Two parallel plates form the hub of a multirotor aircraft. This part keeps them apart near the rim, between the arms.

- Distance between the plates' facing surfaces: 44 mm.
- The lower plate is 1.9 mm thick, the upper one 1.52 mm. Each has a 3.4 mm hole on the part's axis.
- An M3 x 8 cap screw comes through each plate from outside.
- Load: up to 75 N along the axis, when the battery on the upper plate lands at 3 g.
- It must not loosen or wear under steady vibration, and it sees dew and dust.
- Number needed: 600 a year.

The length must be true and both ends square, so this is a turned part: 7 mm 6061-T6 bar, faced to 44 mm.

Each end is tapped M3 for 8 mm, with the core drilled 2 mm deeper to give the tap room. The screws reach in by 6.1 mm at the lower plate and 6.5 mm at the upper one, about two diameters, so they never touch the bottom. The 24 mm between the two holes stays solid. Both screws go in with medium thread locker, so that vibration doesn't work them loose.

A diameter of 7 mm leaves 2 mm of wall round the thread and a seat wider than the plate's 3.4 mm hole. At 75 N the ring at the tapped end carries 75 / 31 = 2.4 MPa, so the thread sets the diameter, not the load. Both rims have a 0.3 mm chamfer, so that no burr holds the plate off its seat. Anodising protects it from dew.

The model, in CadQuery:

```python
"""Standoff. Tapped M3 from both ends."""

import cadquery as cq

M3 = 3
M3_CORE = 2.5
LEAD_IN = 0.3
HUB_GAP = 44
STANDOFF_D = 7
STANDOFF_THREAD = 8

standoff = (
    cq.Workplane("XY")
    .circle(STANDOFF_D / 2)
    .extrude(HUB_GAP)
    .edges("%CIRCLE")
    .chamfer(LEAD_IN)
    .faces(">Z")
    .workplane()
    .cboreHole(M3_CORE, M3, STANDOFF_THREAD, depth=STANDOFF_THREAD + 2)
    .faces("<Z")
    .workplane()
    .cboreHole(M3_CORE, M3, STANDOFF_THREAD, depth=STANDOFF_THREAD + 2)
)

result = standoff
```
